- Load surface of a battery rail cart; 50 a year. Datum: middle of the deck's underside, x across, y along.
- Carries 1,000 kg on pallets up to 1,000 × 1,100 mm.
- Rests on two beams 80 mm wide at x = ±410, and on three cross beams 40 mm wide at y = 0 and ±400.
- Covers side skirts with outer faces at x = ±590 and end skirts at y = ±645.
- Four M16 lifting eyes with 27 mm shanks at (±566, ±595) screw into tapped blocks 20 mm thick beneath. They lift the whole cart, about 510 kg.
- Side doors hinge at x = ±597.5, 34 mm below the datum. Opened upward, a door's face stands 7.5 mm outside its hinge axis and must come to rest against the deck's edge, past its balance.
- Indoor works, oil and knocks. Whole cart within 1,400 × 1,600 mm.

The beams already carry the cart, so the deck only has to bridge between them. The clear gap between cross beams is 360 mm. A full pallet presses with 9,810/(1,000 × 1,100) = 0.0089 N/mm², and a simply supported strip 5 mm thick then sees 0.0089 × 360²/8 ÷ (5²/6) = 35 MPa. Concentrated feet load it harder, so I keep 5 mm.

I laser-cut it from S235, which welds to the beams and is painted with them. At 1,200 × 1,300 mm it overhangs the skirts by 10 mm at the sides and 5 mm at the ends, which leaves a ledge for the welds. The side edge also catches an open door: it lies 2.5 mm outside the hinge axis and 39 mm above it at the top, so the door leans about 7° past upright.

Four 17.5 mm holes pass the eyes. With 5 mm of deck, a 27 mm shank still fills the 20 mm thread below. The corners have a 4 mm radius.

The part in build123d (millimetres):

```python
"""Deck."""

from functools import cache
from build123d import *

DECK_W = 1200
DECK_L = 1300
DECK_T = 5
EYE_X = 566
EYE_Y = 595
CLEAR = {3: 3.4, 4: 4.5, 5: 5.5, 6: 6.6, 8: 9, 10: 11, 12: 13.5, 16: 17.5}


def corners(w, h, x=0, y=0):
    return [(x + i * w / 2, y + j * h / 2) for i in (-1, 1) for j in (-1, 1)]


EYE_HOLES = corners(2 * EYE_X, 2 * EYE_Y)


@cache
def make_deck():
    with BuildPart() as deck:
        with BuildSketch():
            RectangleRounded(DECK_W, DECK_L, 4)
        extrude(amount=DECK_T)
        with Locations(*EYE_HOLES):
            Hole(CLEAR[16] / 2)
    return deck.part


result = make_deck()
```
